This part is the air pump of a foot button: a piston flattens it, and the air works a valve through a thin tube.

Measured upward from the pump's floor:
- The rim is clamped between the floor and a ring face at 2.5 mm, which reaches from 50 to 56 mm diameter. It goes in through a thread of 56.4 mm bore.
- Above the ring face, the chamber is 50 mm across, with its roof at 12.5 mm.
- The piston is flat, 34 mm across. It rests at 8.5 mm and is driven to 2.5 mm, where a steel stop takes over.
- Air leaves through the middle of the floor.
- Each stroke must displace at least 6 cm³ and reach 0.3 bar with less than 100 N.
- The part must also return the button, which weighs about 1.3 N, with no other spring.
- 500 strokes a day; damp, with cleaning agents about.
- 900 a year.

One rubber moulding can be bellows, seal and return spring together. I choose NBR of 70 Shore A, since it lets little air through, and compression mould it, parted at the rim's outer edge.

The shape is a flat-topped dome 49.2 mm across with a 1.6 mm wall. Over a 6 mm stroke, between the 34 mm piston and the 46 mm inside diameter, it displaces about 7.3 cm³. At full stroke the crown stays 0.9 mm off the floor; a 2.5 mm wall would already touch. A 5 mm outer radius at the shoulder lets the wall fold without a sharp crease.

The free crown is 9.1 mm high, 0.6 mm more than the piston leaves it. This preload should push with about 3 N, which lifts the button; a sample has to confirm it.

The rim is 3 mm thick in a 2.5 mm gap, a squeeze of 17%, and 55.8 mm across, so it passes the thread.

The model, in CadQuery:

```python
"""Pump dome, drawn free: its rim reaches 0.25 mm past both faces that clamp it.

z = 0 lies 25.5 mm above the pump's floor, and z points up.
"""

import cadquery as cq

PIN_FOOT = -17
PUMP_CLAMP = -23
PUMP_FLOOR = -25.5
DOME_T, DOME_BEND, DOME_RIM_R, DOME_IN_R, DOME_PRELOAD = 1.6, 5, 27.9, 23, 0.6
SQUEEZE = 0.25

crown = PIN_FOOT + DOME_PRELOAD  # PIN_FOOT is the face of the resting piston; the free crown stands above it by the preload
top, bottom = PUMP_CLAMP + SQUEEZE, PUMP_FLOOR - SQUEEZE
r = DOME_IN_R + DOME_T

dome = (
    cq.Workplane("XZ")
    .moveTo(0, crown)
    .lineTo(r - DOME_BEND, crown)
    .tangentArcPoint((r, crown - DOME_BEND), relative=False)
    .lineTo(r, top)
    .lineTo(DOME_RIM_R, top)
    .lineTo(DOME_RIM_R, bottom)
    .lineTo(DOME_IN_R, bottom)
    .lineTo(DOME_IN_R, crown - DOME_BEND)
    .tangentArcPoint((r - DOME_BEND, crown - DOME_T), relative=False)
    .lineTo(0, crown - DOME_T)
    .close()
    .revolve(360, (0, 0, 0), (0, 1, 0))
)

result = dome
```
